A block ends a conveyor's near side rail and guides the slider that tensions the belt.

- x runs from the lower hinge toward the tail, z up, u inward from the rail's outer face.
- Rail end: x 493, 25 mm thick, z -78 to 107. M6 threads and 8 mm pins at u 19, z ±32. Belt edges at u 12.5, z ±40 to ±42.
- Roller: 80 mm across, ending at u 11, axis at x 590 ±25, z 0.
- Slider: 70 mm long, u 4 to 10, its lug to 28, z -69 to 16.
- An M8 screw at u 16, z -58 pulls it tailward with 500 N. Its lock nut, inside, needs a spanner from below.
- Cover: folded round the block at x 683, M6 at u 16, z 87.
- Pan below: M6 at x 668, u 10. Tray on top: M5 at x 545, u 12.5.
- 300 a year.

Pockets, threads and belt grooves meet in this block from several sides. At 300 a year a casting die would not pay, so I mill it from 6061 and powder coat it, with the slider's guide, the pin seats, the threads and the face toward the rail masked. The pockets' inside corners have 8.5 mm radius, which a 16 mm cutter can run round.

A 10 mm flange meets the rail, with clearance holes for the screws, seats for the pins and grooves for the belt's edges. Behind it the block is cut back to u 10, which gives the roller's end 1 mm.

The slider's guide is a deeper pocket, 120 mm long: 70 for the slider and 25 of travel each way. It has 0.1 mm of play above and below, and leaves 3.9 mm of skin outside. It stays bare, as 0.08 mm of powder on each face would leave only 0.02 mm of that play.

The tensioning screw passes through a 22 mm end wall, which takes its 500 N. In front of that wall a 12 mm slot, open below, admits nut and spanner.

A 2 mm chamfer on the outer rear edge clears the cover's bend.

CAD program (FreeCAD, mm):

```python
"""Tail block near."""

import FreeCAD as App
import Part
from FreeCAD import Vector

INFEED_RUN = 590  # lower hinge to tail roller
RAIL_W, RAIL_UP, RAIL_DOWN = 25, 107, 78
WEB = 10  # what stands beside the belt's edge
GROOVE_LO, GROOVE_HI = 39, 45  # the belt's edges run in a groove, above and below
PORT_U = 19
PORT_Z = 32
DOWEL_D = 8
DOWEL_SEAT = 6.5
INFEED_RAIL = (63, 493)
PAN_L = 620
PAN_U, PAN_HOLES = 10, (400, 605)
FLANGE_T, CORNER_R = 10, 8.5  # the flange at the rail's end; the pockets' corners
TAIL_END = 683
TAKE_UP = 25  # each way
SLIDER_L = 70
SLIDER_T = 6
SLIDER_TOP = 16
SLIDER_BOTTOM = -69
SLIDER_PLAY = 0.1
JACK_U, JACK_Z = 16, -58  # the tensioning screw, whose head stands on the cover
JACK_HOLE = 8.5
GUIDE = (INFEED_RUN - TAKE_UP - SLIDER_L / 2, INFEED_RUN + TAKE_UP + SLIDER_L / 2)
SPANNER_W, BLOCK_BEVEL = 12, 2
COVER_SCREW_Z = 87
TRAY_SCREWS = (178, 545)
THREADS = {5: (0.8, 4.2, 12, 15), 6: (1, 5, 16, 19), 8: (1.25, 6.8, 20, 24), 10: (1.5, 8.5, 25, 30)}
SHORT_TAP = 3  # so much less, where another hole lies near
SIDES = (-1, 1)  # below, above


def block(x0, x1, y0, y1, z0, z1):
    return Part.makeBox(x1 - x0, y1 - y0, z1 - z0, Vector(x0, y0, z0))


def round_x(spots, d, x0, x1):
    """Holes (or bosses) along x at the (y, z) spots."""
    return [Part.makeCylinder(d / 2, x1 - x0, Vector(x0, y, z), Vector(1, 0, 0)) for y, z in spots]


def turned(*profile):
    """A body of revolution about z, from (diameter, z) corners."""
    points = [Vector(d / 2, 0, z) for d, z in profile]
    face = Part.Face(Part.makePolygon(points + points[:1]))
    return face.revolve(Vector(0, 0, 0), Vector(0, 0, 1), 360)


def placed(shape, mouth, way):
    """The shape with its origin at the mouth and its z axis along way."""
    shape.Placement = App.Placement(Vector(*mouth), App.Rotation(Vector(0, 0, 1), Vector(*way)))
    return shape


def blind_thread(size, mouth, way, less=0):
    """A countersunk tapped hole that ends in the drill's point; less shortens it."""
    _, core, depth, drilled = THREADS[size]
    depth, drilled = depth - less, drilled - less
    hole = turned((0, 0), (size + 0.6, 0), (size, 0.3), (size, depth), (core, depth), (core, drilled), (0, drilled + 0.3 * core))
    return placed(hole, mouth, way)


RAIL_PORTS = [(PORT_U, s * PORT_Z) for s in SIDES]
INFEED_PAN = TAIL_END - PAN_L  # where it begins
INFEED_PAN_SCREWS = [INFEED_PAN + x for x in PAN_HOLES]


def dowel_seats(end, way):
    """Drilled round the screw ports from the joint face at x = end."""
    profile = (0, 0), (DOWEL_D, 0), (DOWEL_D, DOWEL_SEAT), (0, DOWEL_SEAT + 0.3 * DOWEL_D)
    return [placed(turned(*profile), (end, u, z), (way, 0, 0)) for u, z in RAIL_PORTS]


GUIDE_FLOOR, GUIDE_EDGES = WEB - SLIDER_T - SLIDER_PLAY, (SLIDER_BOTTOM - SLIDER_PLAY, SLIDER_TOP + SLIDER_PLAY)
ROOM_END = GUIDE[1] + SPANNER_W - 1


def belt_grooves(x0, x1):
    return [block(x0, x1, WEB, RAIL_W, *sorted((s * GROOVE_LO, s * GROOVE_HI))) for s in SIDES]


def spanner_slot():
    """Open below, with a round upper end."""
    x0, x1, top = ROOM_END - SPANNER_W, ROOM_END, -GROOVE_LO
    a = Vector(x0, GUIDE_FLOOR, -2 * RAIL_DOWN)
    b = Vector(x0, GUIDE_FLOOR, top)
    crown = Vector((x0 + x1) / 2, GUIDE_FLOOR, top + SPANNER_W / 2)
    c = Vector(x1, GUIDE_FLOOR, top)
    d = Vector(x1, GUIDE_FLOOR, -2 * RAIL_DOWN)
    wire = Part.Wire([
        Part.LineSegment(a, b).toShape(),
        Part.Arc(b, crown, c).toShape(),
        Part.LineSegment(c, d).toShape(),
        Part.LineSegment(d, a).toShape(),
    ])
    return Part.Face(wire).extrude(Vector(0, RAIL_W, 0))


def tail_block():
    start = INFEED_RAIL[1]
    body = block(start, TAIL_END, 0, RAIL_W, -RAIL_DOWN, RAIL_UP)
    bevel = [e for e in body.Edges if e.CenterOfMass.x > TAIL_END - 0.01 and e.CenterOfMass.y < 0.01]
    body = body.makeChamfer(BLOCK_BEVEL, bevel)  # clears the cover's bends

    # for roller and jack screw, open below
    room = block(start + FLANGE_T, ROOM_END, WEB, WEB + RAIL_W, -GROOVE_HI, GROOVE_HI)
    corner = [e for e in room.Edges if e.CenterOfMass.x > ROOM_END - 0.01 and e.CenterOfMass.z > GROOVE_HI - 0.01]
    room = room.makeFillet(CORNER_R, corner)
    below = block(GUIDE[0], ROOM_END, WEB, WEB + RAIL_W, -2 * RAIL_DOWN, 0)
    body = body.cut(room).cut(below)

    # the slider's guide, and room for the jack screw's nut and a spanner
    guide = block(*GUIDE, GUIDE_FLOOR, GUIDE_FLOOR + RAIL_W, *GUIDE_EDGES)
    guide = guide.makeFillet(CORNER_R, [e for e in guide.Edges if e.BoundBox.YLength > 1])
    body = body.cut(guide).cut(spanner_slot())

    holes = round_x([(JACK_U, JACK_Z)], JACK_HOLE, ROOM_END, TAIL_END)
    holes += belt_grooves(start, start + FLANGE_T)
    # for the screws and spring pins, in the flange that stands at the rail's end
    holes += round_x(RAIL_PORTS, 6.6, start, start + FLANGE_T)
    holes += dowel_seats(start, 1)
    holes.append(blind_thread(6, (TAIL_END, JACK_U, COVER_SCREW_Z), (-1, 0, 0)))
    holes.append(blind_thread(6, (INFEED_PAN_SCREWS[-1], PAN_U, -RAIL_DOWN), (0, 0, 1), SHORT_TAP))
    for hole in holes:
        body = body.cut(hole)
    return body


body = tail_block()
body = body.cut(blind_thread(5, (TRAY_SCREWS[1], RAIL_W / 2, RAIL_UP), (0, 0, -1)))

result = body.removeSplitter()
Part.show(result)
```
